A research robot needs its second floor, which carries the computer and a user's payload. Positions are in mm from the floor's centre, front along -y.
- It rests on two side frames with M4 studs at (±140, ±33); 9 mm posts screw down on the same studs.
- Four more 9 mm posts stand at (±60, ±133), held by M4 screws from below.
- Computer: 120 square, centred at (0, -18), M4 on a 75 square. Its rear leads drop at y 51, between x -37 and 38.
- Payload: 1 kg at (0, 90), M4 on a 50 square or a 20 mm strap.
- An M12 fuse holder and an M12 charging socket at (-26, 140) and (8, 140).
- Four leads up to 4 mm thick rise directly behind the post at (-60, 133), seen from the centre.
- Glued plastic edging, 0.8 mm thick, keeps these leads and the computer's off the cut sheet. Behind the post it also holds the leads in.
- A push on the robot's top puts 75 N on the rear posts together.
- Indoor use, 100 a year.

The rear posts stand well outside the side frames, so the plate works as an overhang. Its weakest line is at y 51, where the lead opening takes 84 mm from about 300. There 75 x 82 plus 10 x 39 gives 6,540 N mm, and a 2.5 mm sheet has 225 mm³ left: 29 MPa. That suits 5052-H32, laser cut, brushed and anodised.

The outline is two 160 mm arcs with flats 304 mm apart, 334 mm long. It takes in every post without sharp corners. An 84 x 12 mm slot lets the computer's leads fall straight down, away from the payload. Behind the rear right post a 7 mm notch runs out through the edge, so leads can be laid in from the side with their plugs on. The edging then closes it and leaves 5.4 mm clear for the 4 mm lead.

The payload has four 4.5 mm holes and two 3.5 x 23 mm strap slots. Two 9 x 54 mm slots lie beside the computer.

CAD program (OpenSCAD, mm):

```openscad
// Computer deck.

$fn = 96;

CLEAR_M4 = 4.5;  // clearance hole
DECK_T = 2.5;
DECK_R = 160;
DECK_STRETCH = 14;
DECK_W = 304;
DECK_CORNER = 30;
TALL_POST = [60, 133];
SIDE_POST = [140, 33];
POST_HOLE = 4.3;
// cable way behind the rear right post
NOTCH_W = 7;
NOTCH_FROM = 9.5;
NOTCH_L = 14;
DECK2_SLOT_X = 75;
DECK2_SLOT = [9, 54, 1];
// under the computer's rear sockets
PORT_SLOT_Y = 51;
PORT_SLOT = [84, 12];
// behind the computer: VESA 50 for M4, and slots for a 20 mm strap
PAYLOAD_Y = 90;
PAYLOAD_HOLES = 50;
PAYLOAD_STRAP_X = 35;
STRAP_SLOT = [3.5, 23];
// M12 x 1
PANEL_Y = 140;
PANEL_X = [-26, 8];  // fuse, charge
PANEL_THREAD = 12;
PC_Y = -18;
VESA = 75;
SIDES = [1, -1];

module four(x, y, y0 = 0) {
    for (j = [-1, 1], i = SIDES)
        translate([i * x, y0 + j * y]) children();
}

module rounded_rectangle(x, y, r) {
    offset(r = r) square([x - 2 * r, y - 2 * r], center = true);
}

// Slot along x between two arc centres.
module slot(x1, x2, w) {
    hull()
        for (x = [x1, x2])
            translate([x, 0]) circle(d = w);
}

// Outline of the deck, with the holes for the posts and the cable notch.
module round_deck() {
    difference() {
        offset(r = DECK_CORNER, $fn = 360)
            offset(delta = -DECK_CORNER)
                intersection() {
                    hull()
                        for (j = SIDES)
                            translate([0, j * DECK_STRETCH / 2]) circle(DECK_R, $fn = 360);
                    square([DECK_W, 3 * DECK_R], center = true);
                }
        translate([-TALL_POST[0], TALL_POST[1]])
            rotate(atan2(TALL_POST[1], -TALL_POST[0]))
                slot(NOTCH_FROM, NOTCH_FROM + 2 * NOTCH_L, NOTCH_W);
        four(TALL_POST[0], TALL_POST[1]) circle(d = POST_HOLE);
    }
}

linear_extrude(DECK_T)
    difference() {
        round_deck();

        for (i = SIDES) {
            translate([i * DECK2_SLOT_X, 0])
                rounded_rectangle(DECK2_SLOT[0], DECK2_SLOT[1], DECK2_SLOT[2]);
            translate([i * PAYLOAD_STRAP_X, PAYLOAD_Y])
                rounded_rectangle(STRAP_SLOT[0], STRAP_SLOT[1], 1);
        }
        translate([0, PORT_SLOT_Y])
            slot(-(PORT_SLOT[0] - PORT_SLOT[1]) / 2, (PORT_SLOT[0] - PORT_SLOT[1]) / 2, PORT_SLOT[1]);

        four(SIDE_POST[0], SIDE_POST[1]) circle(d = CLEAR_M4);
        four(VESA / 2, VESA / 2, PC_Y) circle(d = CLEAR_M4);
        four(PAYLOAD_HOLES / 2, PAYLOAD_HOLES / 2, PAYLOAD_Y) circle(d = CLEAR_M4);
        for (x = PANEL_X)
            translate([x, PANEL_Y]) circle(PANEL_THREAD / 2 + 0.15);
    }
```
